- Keeps three ball bearings from creeping out of their seats in the belt pocket of a robot's wrist.
- Datum: the bend axis, on the pocket's floor. X runs along the pocket's centre line.
- Bearings flush with the floor: Ø37 at X = -225 and -160, Ø47 at X = 0. Only their outer rings may be touched.
- Shafts up to Ø29 turn through them.
- Pocket wall: 43 from the line between X = -225 and 0. Pulleys turn 5 above the floor.
- Two belt idlers stand on this part. Their M5 screws go on into the floor at (-112, -12.6) and (-88, 12.6).
- Gear thrust: about 120 N a shaft.
- Dry, closed in. 1,200 a year.

One plate over the whole pocket floor holds all three bearings, and gives both idlers a common base. It is laser-cut from 3 mm DC01 sheet and zinc-plated.

Thickness is limited by the pulleys, 5 above the floor. The sheet leaves them about 2. For 120 N a shaft that is ample.

The holes over the small bearings are Ø34: they cover 1.5 of the outer ring all round, and stay 2.5 off the turning shaft. Over the large one the hole is Ø42, which covers 2.5 of the ring. The outline follows the pocket with 2 to spare, so the plate drops in. Six M4 screws along both edges hold it, 35 from the centre line and outside the pulleys.

The part in CadQuery (millimetres):

```python
"""Retainer."""

import cadquery as cq

CLEAR = {3: 3.4, 4: 4.5, 5: 5.5, 6: 6.6, 8: 9, 10: 11, 12: 13.5, 16: 17.5}


def mirrored(half):
    """An outline from its half above the first axis."""
    return half + [(p[0], -p[1], *p[2:]) for p in reversed(half) if p[1]]


A5_CROSS_X, A6_CROSS_X = -225, -160
POCKET_R = 43
PIVOT_ABUTMENT = 42
IDLERS = [(-112, -1), (-88, 1)]
IDLER_OFF = 7.6
THROW = 5

RETAINER_SCREWS = mirrored([(x, 35) for x in ((A5_CROSS_X + A6_CROSS_X) / 2, A6_CROSS_X + 35, -34)])
IDLER_SCREWS = [(x, side * (IDLER_OFF + THROW)) for x, side in IDLERS]
SHEET = 3.04

width = 2 * (POCKET_R - 2)

result = (
    cq.Workplane("XY")
    .pushPoints([(A5_CROSS_X / 2, 0)])
    .slot2D(width - A5_CROSS_X, width)
    .pushPoints(RETAINER_SCREWS)
    .circle(CLEAR[4] / 2)
    .pushPoints(IDLER_SCREWS)
    .circle(CLEAR[5] / 2)
    .pushPoints([(A5_CROSS_X, 0), (A6_CROSS_X, 0)])
    .circle(34 / 2)
    .pushPoints([(0, 0)])
    .circle(PIVOT_ABUTMENT / 2)
    .extrude(SHEET)
)
```
